An output transformer has two parallel copper cylinders, 38 mm in outside diameter and 82 mm apart on centres. They are water-cooled inside and form its single secondary turn. We need the magnetic core that goes round them, as twelve equal pieces a machine, six on each cylinder: 12,000 a year.

Between its end blocks each cylinder is free for 134 mm, of which 12 mm at one end must stay open for soldering. The pieces are slid on from the end and bonded with heat-conducting epoxy, their main way to lose heat. Together the two columns must support 195 V a turn (rms, at the crest of the mains) at 30 kHz, and stay below 0.35 T.

At 30 kHz the choice is MnZn ferrite, pressed along its axis and sintered. Cylinders call for rings.

With 82 mm between centres, an outside diameter of 78 mm leaves 4 mm between the columns. The bore is 38.4 mm, which gives the epoxy 0.2 mm all round: thin enough to pass heat to the water-cooled copper, and wide enough to slide on. A fired bore is not that accurate, so it is ground.

Of the 134 mm, 122 may be filled. Six rings of 20 mm take 120 and leave 2 to spare. Each ring has 19.8 x 20 = 396 mm² of section, and twelve have 4,750 mm². The flux density is 195 / (4.44 x 30,000 x 0.00475) = 0.31 T, inside the limit but not by much, so I use nearly all the room there is. The edges have 0.8 mm chamfers, since sharp ferrite edges chip.

The model, in CadQuery:

```python
"""Ferrite ring."""

import cadquery as cq

RING_D = 78
RING_BORE = 38.4
RING_H = 20
RING_CHAMFER = 0.8

result = (
    cq.Workplane("XY")
    .circle(RING_D / 2)
    .circle(RING_BORE / 2)
    .extrude(RING_H)
    .edges("%CIRCLE")
    .chamfer(RING_CHAMFER)
)
```
